A test stand's mounting face is a long plate, 1,250 mm wide, that has to seat round bases up to 1.7 m across. The missing area on each long side is your part. Datum: the middle of the round seat.

The main plate ends 625 mm from the datum in a straight edge, and your surface must continue it flush. Beneath lies a welded deck, 25.4 mm thick, wavy by up to 1.5 mm. Its outline here is an arc of 1,020 mm radius, cut off straight at 633 and 975 mm. The finished face lies 11.1 mm above the deck; poured resin fills the lowest 2 mm.

Bases of up to 7 t press on it or hang from the main plate beside it. Nothing may stand above the surface, which is ground with the main plate; our grinder removes 0.5 mm at most. Four a year.

With 11.1 mm of height and 2 mm of resin, 9.1 mm is left for the plate. Stock of 9.53 mm leaves 0.43 mm to grind, within the machine's half millimetre. The blank is laser-cut from levelled S355, because the grinder can't remove a bow.

The shape is a slice of a 1,012 mm radius disc, from 625 to 967 mm. It meets the main plate along its straight edge and stays 8 mm inside the deck's outer edges. At 967 mm it reaches well past a base of 850 mm radius.

The resin supports the plate over its whole area, so three M10 countersunk screws are enough to keep it down. They sit at ±450 by 740 mm and at 0 by 900 mm. Their heads lie 0.3 mm below the finished surface, clear of any base. The face stays bare and is oiled.

The part in build123d (millimetres):

```python
"""Face wing, drawn face down: the finished face lies on z = 0 and the resin side at z = 9.1. The middle of the round seat is at x = y = 0."""

from functools import cache
from build123d import *

def grid(xs, ys):
    return [(x, y) for x in xs for y in ys]


def pair(size):
    return -size, size


CLEAR = {3: 3.4, 4: 4.5, 5: 5.5, 6: 6.6, 8: 9, 10: 11, 12: 13.5, 16: 17.5, 20: 22, 24: 25}
FLAT_HEAD = {5: (11.2, 3.1), 10: (22.4, 6.2), 16: (33.6, 8.8)}
BEAM_Y = 633
WEB_LAND = 8
FACING_T = 9.1
FACING_SINK = 0.3
FACING_CONE = FLAT_HEAD[10][0] + 2 * FACING_SINK
BULGE_R = 1020
BULGE_Y = 975
WING_SCREWS = [*grid(pair(450), [740]), (0, 900)]
LOW = (Align.CENTER, Align.CENTER, Align.MIN)
HIGH = (Align.CENTER, Align.CENTER, Align.MAX)
CUT = Mode.SUBTRACT


def top(z):
    return Plane.XY.offset(z)


def under(z):
    return Plane((0, 0, z), x_dir=(1, 0, 0), z_dir=(0, 0, -1))


def flipped(points):
    return [(x, -y) for x, y in points]


def spots(face, points):
    return [face.location * Pos(*p) for p in points]


def holes(face, points, d, depth):
    """Holes sunk into a face; a thread is a hole of its major diameter."""
    with Locations(*spots(face, points)):
        Cylinder(d / 2, depth, align=HIGH, mode=CUT)


def brick(xs, ys, zs, mode=Mode.ADD):
    with Locations((sum(xs) / 2, sum(ys) / 2, sum(zs) / 2)):
        Box(xs[1] - xs[0], ys[1] - ys[0], zs[1] - zs[0], mode=mode)


def facing_screws(points, thickness, layer):
    if layer == "deck":
        holes(under(0), flipped(points), 10, 17)
    elif layer == "bed":
        holes(top(thickness), points, CLEAR[10], thickness)
    else:
        with Locations(*spots(under(0), flipped(points))):
            CounterSinkHole(CLEAR[10] / 2, FACING_CONE / 2, counter_sink_angle=90)


def bulge(inset, thickness, layer):
    """The round swelling is a plate of its own, as the cutting table is too narrow for the whole face"""
    with BuildPart() as part:
        Cylinder(BULGE_R - inset, thickness, align=LOW)
        brick(pair(BULGE_R), (BEAM_Y - inset, BULGE_Y - inset), (0, thickness), Mode.INTERSECT)
        facing_screws(WING_SCREWS, thickness, layer)
    return part.part


@cache
def make_face_wing():
    return bulge(WEB_LAND, FACING_T, "facing")


result = make_face_wing()
```
